On top of a stacker's lift cylinder, one part passes the thrust to two chain sheaves and to the moving mast. The datum is the centre of the ball on the rod's end.

- The ball is 32 mm in diameter, cut to a 30 mm rim. It pushes up with 31 kN, and 41 at the relief valve. The rod's shoulder is 23 mm below.
- The rod must tilt slightly, yet not drop out. An M12 screw from the front, 5 mm below the datum, stands in its neck.
- The sheaves turn on a 25 mm shaft, 40 mm above. They are 36 mm wide, centred 58.1 mm to each side, with 2 mm shims inside them. Each pulls down with 15 kN.
- The mast's top bar lies 127 mm above, with two M12 screws 22 mm to each side.
- 300 a year.

Almost all the thrust goes straight from the ball to the sheave shaft, so the best shape is a solid block with both on one centre line. I saw it from C45 bar and mill the rest. It is 76.2 mm wide, which just fills the space between the shims, 63.5 deep and 147 tall.

The rod enters from below into a 32 mm bore that ends in a half-ball. At the relief valve's 41 kN the seat sees about 58 MPa on the 30 mm rim's area. Between seat and shaft bore 11.5 mm of steel remains, loaded in compression. The block's foot stays 3 mm above the rod's shoulder, so the rod can tilt.

The shaft bore is reamed, and an M8 thread from the front takes a set screw that stops the shaft turning. Another front thread holds the M12 catch screw. Two M12 threads, 24 mm deep, meet the top bar. The front also has a shallow slot, 48 × 11 mm. The block is zinc plated.

CAD program (build123d, mm):

```python
"""Crosshead. The origin is in the middle of its foot, 20 below the ball's centre, and the front faces -y. The constants with Z in their names are heights above the floor."""

import math
from build123d import *

SIDES = (-1, 1)
FRONT = (0, -1, 0)
RIGHT = (1, 0, 0)
PITCH = {3: 0.5, 4: 0.7, 5: 0.8, 6: 1, 8: 1.25, 10: 1.5, 12: 1.75, 16: 2}
INNER_Z1 = 1882
ROD_BALL_D = 32
ROD_BALL_Z = 1755
CROSSHEAD, CROSSHEAD_Z0, CROSSHEAD_BOLT_X, CROSSHEAD_SLOT, ROD_SCREW_Z = (76.2, 63.5), 1735, 22, (48, 11.113, 6), 1750
SHEAVE_Z = 1795
SHAFT_D = 25


def tan(angle):
    return math.tan(math.radians(angle))


def both(points):
    """The points and their mirror images in x."""
    return [(side * x, *rest) for side in SIDES for x, *rest in points]


def facing(origin, normal, x_dir=None):
    return Plane(origin=origin, x_dir=x_dir, z_dir=normal).location


def holes(d, places, depth=None, point=False):
    """Holes along -z of each place; point: they end in the drill's cone."""
    with Locations(*places):
        if depth is None:
            Hole(d / 2)
        else:
            Cylinder(d / 2, depth, align=(Align.CENTER, Align.CENTER, Align.MAX), mode=Mode.SUBTRACT)
            if point:
                with Locations((0, 0, -depth)):
                    Cone(0, d / 2, d / 2 / tan(59), align=(Align.CENTER, Align.CENTER, Align.MAX), mode=Mode.SUBTRACT)


def pierce(d, places, reach=8):
    """Holes that run this far to both sides of each place."""
    with Locations(*places):
        Cylinder(d / 2, 2 * reach, mode=Mode.SUBTRACT)


def at(normal, points):
    """A place at each point, with its z along the normal."""
    return [facing(point, normal) for point in points]


def peg(d, z, where=(0, 0), mode=Mode.ADD):
    """An upright cylinder between two heights."""
    with Locations((*where, min(z))):
        Cylinder(d / 2, abs(z[1] - z[0]), align=(Align.CENTER, Align.CENTER, Align.MIN), mode=mode)


def ball(d, centre, mode=Mode.ADD):
    with Locations(centre):
        Sphere(d / 2, mode=mode)


def tapped(d, places, depth):
    """Blind threads, drilled three pitches deeper."""
    holes(d - PITCH[d], places, depth + 3 * PITCH[d], point=True)
    holes(d, places, depth)


def bar_stock(length, width, height):
    with BuildPart() as bar:
        Box(length, width, height, align=(Align.CENTER, Align.CENTER, Align.MIN))
    return bar.part


height, front, axle = INNER_Z1 - CROSSHEAD_Z0, -CROSSHEAD[1] / 2, SHEAVE_Z - CROSSHEAD_Z0
with BuildPart() as head:
    add(bar_stock(*CROSSHEAD, height))
    peg(ROD_BALL_D, (0, ROD_BALL_Z - CROSSHEAD_Z0), mode=Mode.SUBTRACT)
    ball(ROD_BALL_D, (0, 0, ROD_BALL_Z - CROSSHEAD_Z0), Mode.SUBTRACT)
    pierce(SHAFT_D, at(RIGHT, [(0, 0, axle)]), 50)
    with BuildSketch(Plane.XZ.offset(-front)):
        with Locations((0, axle)):
            SlotOverall(*CROSSHEAD_SLOT[:2])
    extrude(amount=-CROSSHEAD_SLOT[2], mode=Mode.SUBTRACT)
    holes(8, at(FRONT, [(0, front, axle)]), -front)
    holes(12, at(FRONT, [(0, front, ROD_SCREW_Z - CROSSHEAD_Z0)]), -front)
    tapped(12, both([(CROSSHEAD_BOLT_X, 0, height)]), 24)

result = head.part
```
